Each end of a magnet rotor needs a closing plate, which also gives the balancing machine somewhere to add weight.

- The shaft seat is 16.03 mm across; the plate must slide over it by hand.
- It lies against a 23 mm iron core and the ends of ten magnets, which reach 29 mm across. The stator's bore is 30 mm.
- At the front it is trapped between the core and a 19 mm shaft collar, and takes the force when the cores are pressed on. Both plates are glued to their core with the magnets' epoxy, and nothing else holds the rear one.
- It must not short the magnets' field.
- Balancing putty goes in from the open face and must stay there at 5000 rpm.

Two per motor, 100,000 a year.

A steel plate across the magnets' ends would short their field, so this one is brass. It is flat and needed in large numbers, which suits a progressive die.

The outside is 28 mm, within the magnets' 29, so the plate never comes near the stator. The bore of 16.2 mm slides over the 16.03 mm seat. Between core and collar the brass is solid from the bore to the 19 mm collar's edge, and the pressing force passes straight through its 1.5 mm.

Ten holes of 2 mm lie on a 22 mm circle, so weight can be added every 36 degrees. Core and magnets close them from behind, and each hole's wall holds its putty against the spin. One hole takes 4.7 mm³. The putty is a tungsten-filled one of 10 g/cm³. At 11 mm from the axis, one hole of it corrects 0.52 g mm, and five neighbouring holes, the most that pull one way, correct 1.7 together.

The rotor can need that much. The plate itself weighs 4.8 g and can sit 0.09 mm off centre in its play, which brings in 0.4 g mm. One row of core and magnets, about 70 g, adds 1.4 g mm if it is 0.02 mm off centre. Of these 1.8 g mm five holes leave 0.1, where grade G2.5 at 5000 rpm allows a rotor of 0.38 kg about 0.9 at each end. With a lighter putty of 2 g/cm³ the same five would correct only 0.34 g mm, and about 1.5 would remain.

The model, in CadQuery:

```python
"""Balance plate."""

import cadquery as cq

POLES = 10
BALANCE_D = 28
BALANCE_BORE = 16.2
BALANCE_T = 1.5
BALANCE_CIRCLE = 22
BALANCE_HOLE = 2

result = (
    cq.Workplane("XY")
    .circle(BALANCE_D / 2)
    .circle(BALANCE_BORE / 2)
    .extrude(BALANCE_T)
    .cut(
        cq.Workplane("XY")
        .polarArray(BALANCE_CIRCLE / 2, 0, 360, POLES)
        .circle(BALANCE_HOLE / 2)  # for tungsten-filled balancing putty, 10 g/cm3
        .extrude(BALANCE_T)
    )
)
```
